Regulators, shut-off valves and a flame scanner lie under the rear of our gas abatement unit's top, and a technician reaches them through an opening that needs a lid.

Measure from the axis of the riser, a 114.3 mm pipe that passes up through the top; y points to the rear. The opening spans x ±190 and y 20 to 188, and runs into a 234 mm round hole about the riser. Your lid closes all of that behind y = 0. Another cover closes the front.

M4 threads wait at (±199, 20), (±199, 197) and (0, 197). Screw heads on the cabinet's rear edge begin at y = 212.5, and a relay stands beyond x = 226. The riser's fixed flange, 228.6 mm across, hangs 146 mm above, so the lid must slide out to the rear.

The riser may reach 430 °C by estimate. Keep out a 12 mm finger. 100 lids a year.

What the technician needs is a lid that comes away with few screws and without disturbing the riser. I make it one flat sheet, 416 × 206 mm, with a half-round notch in its front edge. Five screws out, it lifts a little and slides back from under the flange.

The notch has a diameter of 118 mm, which leaves 1.85 mm round the riser. That is room for the hot pipe to grow and none for a finger. The front edge stops 0.25 mm behind the centre line, clear of the other cover.

At the sides and rear the lid laps the opening by 18 mm. The 4.5 mm screw holes run down the middle of that lap, 9 mm from the opening's edge. The rear edge ends 6 mm short of the cabinet's own screw heads.

It is laser-cut from 1.5 mm 304 and left bare, because paint beside the riser could burn. It weighs about 1 kg.

CAD program (FreeCAD, mm):

```python
"""Top hatch. Closes the top behind the riser; under it lie both regulators, the shut-off valves and the flame scanner."""

import FreeCAD as App
import Part
from FreeCAD import Vector

CLEAR = {4: 4.5, 5: 5.5, 6: 6.6, 8: 9}
SHEET = 1.5
COLLAR_GAP = 0.5
PIPE_HOLE = 118
HATCH_LONG, HATCH_FROM, HATCH_TO, HATCH_LAP, HATCH_R = 380, 20, 188, 18, 6  # the opening over the fuel train
HATCH_HOLES = [(side * (HATCH_LONG + HATCH_LAP) / 2, y) for y, sides in ((HATCH_FROM, (-1, 1)), (HATCH_TO + HATCH_LAP / 2, (-1, 0, 1))) for side in sides]


def holes(places, d):
    """Cutters for round holes through the sheet."""
    return [Part.makeCylinder(d / 2, SHEET + 2, Vector(x, y, -1)) for x, y in places]


width = HATCH_LONG + 2 * HATCH_LAP
hatch = Part.makeBox(width, HATCH_TO + HATCH_LAP, SHEET, Vector(-width / 2, COLLAR_GAP / 2, 0))
hatch = hatch.makeFillet(HATCH_R, [e for e in hatch.Edges if e.BoundBox.ZLength > SHEET / 2])
hatch = hatch.cut(holes([(0, 0)], PIPE_HOLE) + holes(HATCH_HOLES, CLEAR[4]))

result = hatch
Part.show(result)
```
